The underside of a plasma source's case must open for service, and opening it must stop the plasma. Positions are y/z in mm, forward from midway between the two gas ports and up from the lower gas port's face.

- Side plates: 169 mm apart, earthed and powder coated, with countersunk M4 holes at -186.5/42 and -2.5/42. A toothed washer under each screw's head bites through the powder.
- Front cover: its floor begins at y = 27.9, outer face at z = 31.
- Rear panel: outer face at y = -226.5, lower edge at z = 51.8.
- Port plate: 101.6 mm wide, passes through the floor from y = -21.5 forward. A bracket on its rear end reaches up to z = 30.3.
- Wiring inside hangs down to z = 38.
- Safety switch: plunger 4 mm thick, 79 mm right of the middle at y = 15. The shut cover holds it up at z = 32.5.
- The cover needs an earth connection. It carries no load beyond handling, in a room at 5 to 40 C.
- 400 sources are built a year, with one such cover each.

Between the bracket at z = 30.3 and the wiring at z = 38 there is room for a flat floor, so this cover needs only one cross bend. Its outer face lies at z = 31, flush with the front cover and 0.7 mm from the bracket.

The material is 1.52 mm 5052-H32 sheet, laser cut, folded at one radius and powder coated black. The floor is 253.6 mm long. At the rear a 20 mm lip turns up and stops 0.8 mm short of the panel's edge.

A notch 102.6 mm wide and 49.25 mm deep lets the port plate through, and leaves a strip 32.8 mm wide on each side. The side flanges, 18 mm deep, run on along these strips and keep them stiff. One of each flange's two M4 clinch nuts sits there, 17.5 mm from the switch, so the strip can't sag away from the plunger. The nuts also earth the cover, through their screws and the toothed washers.

The width of 168.2 mm leaves 0.4 mm to each side plate for powder and bend scatter.

The part in CadQuery (millimetres):

```python
"""Bottom cover."""

from math import sqrt
import cadquery as cq

PLATE_W = 101.6
PLATE_L = 98
PORT_Y, PLATE_OFF = 37.5, 10
SIDE_X = 84.5
SHEET, SHEET_R, FLANGE, NUT_DEPTH, CLINCH_D = 1.52, 1.52, 18, 11, 5.4
BEND, RELIEF = SHEET_R + SHEET, 0.5  # the flanges stop short of each crease
COVER_X = SIDE_X - 0.4  # leaves room for the bends' scatter and two coats of powder
REAR_Y = -226.5
FLOOR_Z = 31
LIP = 20
SEAM_Y = PORT_Y - PLATE_OFF
SEAM = 0.4
NOTCH_W, NOTCH_L = PLATE_W + 1, PLATE_L / 2 + 0.25
SCREWS = [40, 224]

front_y = SEAM_Y - SEAM
top_z = FLOOR_Z + LIP
length = front_y - REAR_Y
start = BEND + RELIEF
tip_start = start + FLANGE - BEND  # 45 degree mitre at the rear crease

# Floor and rear lip, bent from one sheet
sheet = (
    cq.Workplane("YZ")
    .moveTo(REAR_Y, top_z)
    .lineTo(REAR_Y, FLOOR_Z + BEND)
    .tangentArcPoint((BEND, -BEND))
    .lineTo(front_y, FLOOR_Z)
    .lineTo(front_y, FLOOR_Z + SHEET)
    .lineTo(REAR_Y + BEND, FLOOR_Z + SHEET)
    .tangentArcPoint((-SHEET_R, SHEET_R))
    .lineTo(REAR_Y + SHEET, top_z)
    .close()
    .extrude(COVER_X - BEND, both=True)
)

# Rear lip, out to the full width above the relief
lip_end = cq.Workplane("XY", origin=(COVER_X - BEND, REAR_Y, FLOOR_Z + start)).box(
    BEND, SHEET, LIP - start, centered=False
)

# Bend between the floor and the side flange
c = sqrt(0.5)
bend = (
    cq.Workplane("XZ", origin=(COVER_X - BEND, front_y, FLOOR_Z + BEND))
    .moveTo(0, -BEND)
    .threePointArc((BEND * c, -BEND * c), (BEND, 0))
    .lineTo(SHEET_R, 0)
    .threePointArc((SHEET_R * c, -SHEET_R * c), (0, -SHEET_R))
    .close()
    .extrude(length - start)
)

# Side flange with its clinch nut holes
flange = (
    cq.Workplane("YZ", origin=(COVER_X, REAR_Y, FLOOR_Z))
    .polyline([(start, BEND), (length, BEND), (length, FLANGE), (tip_start, FLANGE)])
    .close()
    .pushPoints([(screw, NUT_DEPTH) for screw in SCREWS])
    .circle(CLINCH_D / 2)
    .extrude(-SHEET)
)

side = bend.union(flange)
notch = cq.Workplane("XY", origin=(0, front_y, FLOOR_Z)).box(NOTCH_W, 2 * NOTCH_L, 4 * SHEET)

result = (
    sheet.union(lip_end)
    .union(lip_end.mirror("YZ"))
    .union(side)
    .union(side.mirror("YZ"))
    .cut(notch)
)
```
